- Carries thrust from an air cylinder's piston to a guided tool; stroke 12.7 mm.
- Datum: the piston's seat S for this part's shoulder, with the cylinder closed.
- Piston: a 15.90 mm pilot bore ahead of S; a 7/16-20 thread runs 21.4 mm behind S, its mouth countersunk to 11.5 mm.
- Bronze bearing: 15.925 mm bore, from 53 to 68 mm ahead of S, with rubber packing behind it and a wiper in front, all for a 5/8 in rod. They slide on over the free end.
- The housing ends 73 mm ahead of S. A wrench must reach this part beyond it.
- Tool: a 7/16-20 stud enters 16 mm at the tip, 82.55 mm ahead of S.
- Worst load: 15.7 kN along the axis, at uncushioned stops.
- Dust outside; 400 a year.

Seals and dust ask for a hard, smooth surface. I buy 5/8 in bar already hardened, chromed and polished, and machine only its ends.

The piston end is a 19 mm stud behind a flat shoulder. Its thread runs out into a 9.3 mm relief with 0.8 mm radii, the narrowest section that carries the whole load: 15,700 / 67.9 = 231 MPa, about half the yield.

The tool end is tapped 19 mm deep, which takes the 16 mm stud. It is turned down to 15.1 mm with a ramp, so that packing and wiper slide on without being cut.

Flats 12.7 mm across and 7.9 mm long start 1.6 mm outside the housing when the rod is closed. They leave only 0.8 mm of wall over the thread's roots, so the wrench should hold the rod there and not force it.

The model, in CadQuery:

```python
"""Piston rod. The shoulder that seats in the piston is at z = 0."""

import math
import cadquery as cq

IN = 25.4

stroke = 1 / 2 * IN
lead_in = 0.5
cap_length = 1 * IN
head_length = 1.5 * IN
retainer_length = 3 / 8 * IN
drill_point = 140
piston_length = 1.125 * IN
pilot_depth = 1 / 4 * IN  # from the piston's face
rod_d = 5 / 8 * IN
rod_projection = 5 / 8 * IN
rod_thread_d = 7 / 16 * IN
rod_tap_drill = 9.9
rod_thread_depth = 3 / 4 * IN
rod_drill_depth = 23
rod_mouth_d = 11.5
rod_end_d = 19 / 32 * IN
rod_end_length = 5 / 16 * IN
rod_end_chamfer = 0.5
rod_ramp = 1  # lead-in for the seals
rod_flats = 1 / 2 * IN
stud_length = 3 / 4 * IN
stud_chamfer = 1
relief_d = 9.3
relief_width = 3.8
relief_ramp = 1.6
relief_radius = 0.8
head_x = cap_length + piston_length + stroke
retainer_x = head_x + head_length
front_x = retainer_x + retainer_length
tip_x = front_x + rod_projection
shoulder_x = cap_length + piston_length - pilot_depth
rod_length = tip_x - shoulder_x


def point_length(d):
    """Length of a drill's point."""
    return d / 2 / math.tan(math.radians(drill_point / 2))


def sink_depth(d, mouth_d):
    """How deep a 90 degree countersink meets a hole that is d across at the face."""
    return (mouth_d - d) / 2


neck_z = rod_length - rod_end_length
stud, shaft, end = rod_thread_d / 2, rod_d / 2, rod_end_d / 2
rod = (
    cq.Workplane("XZ")
    .polyline([
        (0, -stud_length), (stud - stud_chamfer, -stud_length), (stud, stud_chamfer - stud_length),  # stud
        (stud, -relief_width), (relief_d / 2, relief_ramp - relief_width), (relief_d / 2, 0), (shaft - lead_in, 0),
        (shaft, lead_in), (shaft, neck_z - rod_ramp), (end, neck_z), (end, rod_length - rod_end_chamfer),
        (end - rod_end_chamfer, rod_length), (0, rod_length),
    ])
    .close()
    .revolve(360, (0, 0, 0), (0, 1, 0))
    .edges("%CIRCLE")
    .filter(lambda e: abs(2 * e.radius() - relief_d) < 1e-3)
    .fillet(relief_radius)
)

# Wrench flats
flats = (
    cq.Workplane("XY", origin=(0, 0, neck_z))
    .rarray((rod_d + 2 + rod_flats) / 2, 1, 2, 1)
    .rect((rod_d + 2 - rod_flats) / 2, rod_d + 2)
    .extrude(rod_end_length)
)

# Female end
thread = rod_thread_d / 2
drill = rod_tap_drill / 2
bore = (
    cq.Workplane("XZ", origin=(0, 0, rod_length))
    .polyline([
        (0, 0), (rod_mouth_d / 2, 0), (thread, -sink_depth(rod_thread_d, rod_mouth_d)),
        (thread, -rod_thread_depth), (drill, -rod_thread_depth), (drill, -rod_drill_depth),
        (0, -rod_drill_depth - point_length(rod_tap_drill)),
    ])
    .close()
    .revolve(360, (0, 0, 0), (0, 1, 0))
)

result = rod.cut(flats).cut(bore)
```
